A ring is needed to hold the oil-level glass on the end of a pump's gear case. Datum: the face of the cast boss that the glass lies on.

- The boss is 76 in diameter, with a 40 opening and six M4 threads on a 64 circle, 10.5 deep.
- Glass: a disc 54 × 5, lying on the boss over an O-ring.
- Between glass and ring goes a rubber gasket, 54 outside, 46 inside, 2 thick.
- Inside the case is vacuum, so the air presses the glass on. The ring must hold it when the pump stands vented, without straining it.
- The oil line must be readable at a slant from in front.
- It is handled and wiped daily, and must not rust or flake. 300 a year.

The ring must clamp rubber by a set amount and never press on the glass directly. It therefore seats metal to metal on the boss, and its recess fixes the squeeze: 6.6 deep for 7 of glass and gasket, which presses the rubber by 0.4, or a fifth. The recess is 54.4 wide, so the glass has play all round.

At 11 thick, a lip of 4.4 remains over the gasket. The window is 46, wider than the 40 opening behind it, and a 3 mm bevel opens the view from the side.

The outside matches the boss at 76. Six countersunk holes on 64 keep the screw heads flush for wiping; M4 × 20 screws then reach 9 into the boss.

Stainless 304 needs no paint or plating. The ring is turned from hollow bar, which saves boring out the middle, then drilled and polished.

The model, in FreeCAD:

```python
"""Sight bezel."""

from math import cos, radians, sin

import FreeCAD as App
import Part
from FreeCAD import Vector

CHAMFER = 1
CLEAR = {4: 4.5, 5: 5.5, 6: 6.6, 8: 9, 10: 11, 12: 13.5}
SIGHT_D = 76
SIGHT_CIRCLE = 64
BEZEL_SINK = 9
BEZEL_T, BEZEL_BORE, BEZEL_BEVEL = 11, 46, 3
GLASS_D, GLASS_T, GLASS_PLAY, GASKET_T, GASKET_SQUEEZE = 54, 5, 0.4, 2, 0.4


def polar(r, angle, about=(0, 0)):
    return (about[0] + r * cos(radians(angle)), about[1] + r * sin(radians(angle)))


def circle_of(d, n, start=None, about=(0, 0)):
    """Places on a bolt circle; the first lies half a step from X unless a start is given."""
    return [polar(d / 2, (180 / n if start is None else start) + 360 * k / n, about) for k in range(n)]


def half_section(points):
    """A face of (radius, z), to revolve about Z."""
    corners = [Vector(u, 0, v) for u, v in points]
    return Part.Face(Part.makePolygon(corners + corners[:1]))


BEZEL_SCREWS = circle_of(SIGHT_CIRCLE, 6)

r, window, glass, recess = SIGHT_D / 2, BEZEL_BORE / 2, (GLASS_D + GLASS_PLAY) / 2, GLASS_T + GASKET_T - GASKET_SQUEEZE
part = half_section([
    (glass, 0),
    (r, 0),
    (r, BEZEL_T - CHAMFER),
    (r - CHAMFER, BEZEL_T),
    (window + BEZEL_BEVEL, BEZEL_T),
    (window, BEZEL_T - BEZEL_BEVEL),
    (window, recess),
    (glass, recess),
]).revolve(Vector(0, 0, 0), Vector(0, 0, 1), 360)

hole_r, sink_r = CLEAR[4] / 2, BEZEL_SINK / 2
sink_depth = sink_r - hole_r  # 90 degree countersink
for x, y in BEZEL_SCREWS:
    part = part.cut(Part.makeCylinder(hole_r, BEZEL_T + 2, Vector(x, y, -1)))
    part = part.cut(Part.makeCone(hole_r, sink_r, sink_depth, Vector(x, y, BEZEL_T - sink_depth)))

result = part
Part.show(result)
```
